We need a soft stop for the bottom of a wafer-cassette lift's travel. It sits on the lower end of the lift nut, around a 12.7 mm lead screw. From its end face upward, the nut has a bead 20.6 mm across and 0.8 long, a seat 19.6 across and 1.2 long, then a shoulder 26 across.

The stop lands on the flat top of the bearing housing, a ring from 15.5 to 26.2 mm in diameter. First contact must come with the nut's end 2 mm above the housing. A sensor normally halts the lift 1.5 mm earlier. If it fails, the drive can press with about 550 N, and the loaded lift adds its weight of 85 N.

It works in cleanroom air at 20 to 25 °C. Each lift takes one, so 300 a year, and there's no money for a mould.

The bumper has to give under a slow but firm push and stay on the nut without getting near the screw. A flat urethane ring does this, and it can be cut from 4 mm sheet without a mould.

The upper 2 mm surrounds the nut's bead and seat; the lower 2 mm projects below the nut and makes first contact where the brief asks. The 19 mm bore is stretched 3% on the 19.6 mm seat. To come off it would have to stretch over the 20.6 mm bead, so it needs no adhesive. It clears the screw by about 3 mm all round.

The outside is 26 mm, like the shoulder behind it, which backs the ring across its width. In the worst case the pressure is (550 + 85) / (π/4 × (26² − 19²)) = 2.6 MPa. The sheet should be 90 Shore A: with a modulus of about 20 MPa, the ring then gives about 2.6 / 20 × 4 = 0.5 mm, a quarter of what projects below the nut. A much softer sheet would be squashed too far.

The model, in OpenSCAD:

```openscad
// Lower bumper. z = 0 is the face that lands on the housing; the nut's end is at z = 2.

$fn = 96;

NUT_NOSE_D = 26;
BUMPER_T = 2;
BUMPER_BORE = 19;

eps = 0.01;

bore = BUMPER_BORE;
diameter = NUT_NOSE_D;
length = 2 * BUMPER_T;

// A cylinder along z, from start to end.
module turned(diameter, start, end) {
    translate([0, 0, start])
        cylinder(d = diameter, h = end - start);
}

difference() {
    turned(diameter, 0, length);
    turned(bore, -eps, length + eps);
}
```
